Each tray of a delivery robot hangs from two uprights, one on either side. This is the support for the tray's left edge.

Datum: the upright's centreline on the face toward the tray, at the height of the tray's underside; mm.
- Upright: M6 threads 15 each side of the centreline, 26 below the datum; 5.1 dowel holes, 6 deep, 15 each side and 16 below.
- A 3 thick steel pad, 43 × 24, is welded on between support and upright, its middle 22 below the datum. Round it, a plastic panel covers the upright to 2.5; keep off it.
- Tray: M4 countersunk screws from above, 21.5 inboard of the upright's face, 40 behind the centreline and 115 ahead.
- Load on this side: 100 N at 311 ahead, from a leaning guest, and 75 N at 71 ahead.
- Glasses stand on the tray below, so keep it shallow.
- Splashes; 6,000 a year.

The load hangs far ahead of the upright: 100 × 0.311 + 75 × 0.071 = 36 N·m. A sheet resists that best on edge, so the support is an angle bent from 4 mm S355. Its web stands beside the upright, and its flange carries the tray.

The web is 34 mm deep at the upright and tapers to about 20 mm at its ends. Taken about the rear screw, the load presses on the front one with 280 N. At the pad's front edge that gives 280 × 93.5 / (4 × 34² / 6) = 34 MPa. Ahead of the web's end the flange alone carries it. If the tray bears on its tip, that is 262 N at 34 mm, or about 97 MPa.

Two 5 mm dowels, 30 mm apart, take the moment with 1.2 kN each, and the front one 1.3 kN with its share of the weight, so the M6 screws only hold the support against the upright. Their holes are reamed together with the pad. The 3 mm pad keeps the web 0.5 mm off the panel. The tray's M4 threads are cut straight into the flange. Powder coat follows welding.

The part in CadQuery (millimetres):

```python
"""Tray support left."""

import cadquery as cq

CLEAR = {3: 3.4, 4: 4.5, 5: 5.5, 6: 6.6, 8: 9}
INNER_Y = 211
PANEL_T = 2.5
UPRIGHT_X = -60
TRAY_SCREW_X, TRAY_SCREW_Y = (-100, 55), 192
SUPPORT_X = (-112, 32, 66)
SUPPORT_T = 4
SUPPORT_DROP = 34
SUPPORT_SCREW_DROP = 26
DOWEL_DROP = 16
DOWEL = (5, 12)
SUPPORT_PAD, SUPPORT_PAD_T = (43, 24, 2), 3
SCREW_PORTS = (-15, 15)


def prism(plane, points, start, end):
    """An extruded polygon; a third number rounds that corner."""
    body = (
        cq.Workplane(plane)
        .workplane(offset=start)
        .polyline([p[:2] for p in points])
        .close()
        .extrude(end - start)
    )
    for x, y, radius in (p for p in points if len(p) > 2):
        middle = body.plane.toWorldCoords((x, y, (end - start) / 2)).toTuple()
        body = body.edges(cq.selectors.NearestToPointSelector(middle)).fillet(radius)
    return body


def across(points, y0=-300, y1=300):
    """An (x, z) outline drawn across the robot."""
    return prism("XZ", points, -y1, -y0)


def make_tray_support_left():
    """An angle whose web stands beside the pillar and takes the tray's overhang on edge.

    x runs forward, y to the left from the robot's middle, z up from the tray's underside; the brief's datum lies at (-60, 213.5, 0).
    """
    back, end, front = SUPPORT_X
    web, inner = INNER_Y + PANEL_T - SUPPORT_PAD_T - SUPPORT_T / 2, TRAY_SCREW_Y - 26
    edge, half = web - 2 * SUPPORT_T, SUPPORT_PAD[0] / 2 + 4
    outside, inside = web + SUPPORT_T / 2, web - SUPPORT_T / 2

    angle = prism(
        "YZ",
        [
            (inner, 0),
            (outside, 0, 2 * SUPPORT_T),
            (outside, -SUPPORT_DROP),
            (inside, -SUPPORT_DROP),
            (inside, -SUPPORT_T, SUPPORT_T),
            (inner, -SUPPORT_T),
        ],
        back,
        front,
    )
    plan = prism(
        "XY",
        [
            (back, inner + 16, 4),
            (-20, inner, 20),
            (front, inner, 6),
            (front, edge, 6),
            (end, edge, 1.5),
            (end, 220),
            (back, 220),
        ],
        -50,
        5,
    )
    side = across(
        [
            (back, 5),
            (back, -22, 3),
            (UPRIGHT_X - half, -SUPPORT_DROP, 5),
            (UPRIGHT_X + half, -SUPPORT_DROP, 5),
            (end, -20, 3),
            (end, -10),
            (front, -10),
            (front, 5),
        ]
    )
    part = angle.intersect(plan).intersect(side)

    tray_screws = (
        cq.Workplane("XY", origin=(0, 0, -8))
        .pushPoints([(x, TRAY_SCREW_Y) for x in TRAY_SCREW_X])
        .circle(4 / 2)
        .extrude(16)
    )
    part = part.cut(tray_screws)

    for drop, d in ((SUPPORT_SCREW_DROP, CLEAR[6]), (DOWEL_DROP, DOWEL[0])):
        ports = (
            cq.Workplane("XZ", origin=(UPRIGHT_X, web + SUPPORT_T, -drop))
            .pushPoints([(x, 0) for x in SCREW_PORTS])
            .circle(d / 2)
            .extrude(2 * SUPPORT_T)
        )
        part = part.cut(ports)
    return part


result = make_tray_support_left()
```
